A drone's spray boom is held on a landing leg by a two-part clamp. This is the half that takes the screws' threads. Origin: where the two tube axes cross; x runs out along the boom, and the halves part at z = 0.

- Leg: 28 mm tube, running through at 109° to the boom.
- Boom: 22 mm carbon tube with a 1.5 mm wall, starting at x = 24.
- On this half's side, each tube has a 5 mm hole against slipping and turning: the leg's at the origin, the boom's at x = 42.
- The other half receives 3.5 mm tapping screws at (-26, 14), (-10, -31), (28, 19), (42, -19), (76, 17) and (84, -17).
- Boom, nozzles and hoses load the joint with up to 8 N m.
- Spray and sun. One piece must suit the left and right booms, 40,000 a year in all.

A long grip keeps the forces on the thin carbon tube small. The shell reaches out to x = 170 and holds the boom at its end wall and at a rib near x = 35. Over these 134 mm, 8 N m becomes 8 / 0.134 = 60 N. The leg is held at two end walls about 70 mm apart.

The piece is a hollow tray, 18 mm deep with 2 mm walls, moulded in PA6-GF30. Solid plastic round both tubes would sink and warp. All its features face the parting, so it needs no slides.

Six posts with 2.9 mm holes take the tapping screws. Two hollow pegs, 5 mm across, reach 2 mm into the tubes' holes and key them. The rim stands back 0.3 mm from the middle plane, so the screws tighten on the tubes before the halves can meet.

CAD program (FreeCAD, mm):

```python
"""Boom clamp body."""

import FreeCAD as App
import Part
from FreeCAD import Vector
from math import cos, degrees, radians, sin, tan

PIN_DRAFT = 0.6
SQUEEZE = 0.3  # each half of a split clamp stands back this far from its middle
PILOT = {2.9: 2.4, 3.5: 2.9}
LEG_D = 28
LEG_SPLAY = 14
LEG_RAKE = (10, 31)  # front, rear
BOOM_SWEEP, BOOM_RISE = 22, 4
BOOM_D = 22
BOOM_X = (24, 575)
SHELL_WALL = 2
SHELL_DEPTH = 18
PEG_D, PEG_DEPTH = 5, 2  # moulded pegs key each shell to its tubes
PEG_X = 42


def polar(radius, angle):
    return radius * cos(radians(angle)), radius * sin(radians(angle))


def turned(points, angle, about=(0, 0)):
    """The points, turned about the origin and then shifted to `about`."""
    c, s = polar(1, angle)
    return [(about[0] + x * c - y * s, about[1] + x * s + y * c) for x, y in points]


def rect(x0, x1, y0, y1):
    return [(x0, y0), (x1, y0), (x1, y1), (x0, y1)]


def inside_of(points, inset):
    """An anticlockwise outline, moved inward by a wall."""
    corners = [Vector(x, y, 0) for x, y in points]
    normals = [Vector(0, 0, 1).cross(b - a).normalize() for a, b in zip(corners, corners[1:] + corners[:1])]
    return [p + (m + n) * (inset / (1 + m.dot(n))) for p, m, n in zip(corners, normals[-1:] + normals[:-1], normals)]


def lean(height, angle):
    return height * tan(radians(angle))


def outline_wire(corners, z, r=0, shrink=0):
    """The outline at height z; shrinking tightens its outer corners and widens its inner ones."""
    corners = [p + Vector(0, 0, z) for p in corners]
    if not r:
        return Part.makePolygon(corners + corners[:1])
    arcs = []
    for a, p, b in zip(corners[-1:] + corners[:-1], corners, corners[1:] + corners[:1]):
        convex = (p - a).cross(b - p).z > 0
        radius = r - shrink if convex else r + shrink
        u, v = (a - p).normalize(), (b - p).normalize()
        half = u.getAngle(v) / 2
        reach = radius / tan(half)
        middle = p + (u + v).normalize() * (radius / sin(half) - radius)
        arcs.append((p + u * reach, middle, p + v * reach))
    edges = []
    for arc, following in zip(arcs, arcs[1:] + arcs[:1]):
        edges.append(Part.Arc(*arc).toShape())
        edges.append(Part.LineSegment(arc[2], following[0]).toShape())
    return Part.Wire(edges)


def prism(points, z0, z1, draft, r=0, inset=0):
    """The outline at z0, with corner radius r, drawn out to z1, narrowing by the draft."""
    shrink = lean(abs(z1 - z0), draft)
    return Part.makeLoft([outline_wire(inside_of(points, inset), z0, r),
                          outline_wire(inside_of(points, inset + shrink), z1, r, shrink)], True, True)


def rounded_end(shape, z, r):
    """Fillets the edges that lie at height z."""
    return shape.makeFillet(r, [e for e in shape.Edges if abs(e.CenterOfMass.z - z) < 0.01])


def posts(spots, d, z0, z1, draft):
    """Round posts of diameter d at z0, narrowing toward z1."""
    height = abs(z1 - z0)
    return [Part.makeCone(d / 2, d / 2 - lean(height, draft), height, Vector(x, y, z0), Vector(0, 0, z1 - z0))
            for x, y in spots]


# Angle between the boom and the rear leg
out = Vector(cos(radians(BOOM_SWEEP)), sin(radians(BOOM_SWEEP)), tan(radians(BOOM_RISE)))
up_leg = Vector(-sin(radians(LEG_SPLAY)), -lean(1, LEG_RAKE[1]), cos(radians(LEG_SPLAY)))
leg = degrees(out.getAngle(up_leg))

# Outline, seats (start, direction, length, diameter, place of its rib) and screws
outline = [*turned([(34, -24), (34, 29), (-38, 29), (-38, -24)], leg), (85, -27), (170, -16), (170, 16),
           (75, 27)]
seats = [(polar(-60, leg), leg, 120, LEG_D, None), ((180, 0), 180, 180 - BOOM_X[0], BOOM_D, 145)]
screws = [*turned([(22, 20), (-26, 20)], leg), (28, 19), (42, -19), (76, 17), (84, -17)]
# Each peg's spot, and the diameter of the tube that it enters
pegs = [((PEG_X, 0), BOOM_D), ((0, 0), LEG_D)]

# This half lies below z = 0 and takes the screws' threads
floor = -SHELL_DEPTH
roof = -(SHELL_DEPTH - SHELL_WALL)

skin = rounded_end(prism(outline, 0, floor, 3, r=7), floor, 4)

room = rounded_end(prism(outline, 0, roof, 3, r=7 - SHELL_WALL, inset=SHELL_WALL), roof, 2)
for post in posts(screws, 7.6, floor, 0, 1):
    room = room.cut(post)
for start, angle, _, _, rib in seats:
    if rib:
        room = room.cut(prism(turned(rect(rib - 1, rib + 1, -14, 14), angle, start), floor, 0, 0.7))

shell = skin.cut(room)
for start, angle, length, d, _ in seats:
    shell = shell.cut(Part.makeCylinder(d / 2, length, Vector(*start, 0), Vector(*polar(1, angle), 0)))
for hole in posts(screws, PILOT[3.5], 0, roof + 0.5, PIN_DRAFT):
    shell = shell.cut(hole)
for spot, d in pegs:
    shell = shell.fuse(posts([spot], PEG_D, roof, PEG_DEPTH - d / 2, 1.5)[0])
    shell = shell.cut(posts([spot], PEG_D / 2, PEG_DEPTH - d / 2, roof, 1)[0])
shell = shell.cut(Part.makeBox(300, 200, 10, Vector(-100, -100, -SQUEEZE)))

result = shell.removeSplitter()
Part.show(result)
```
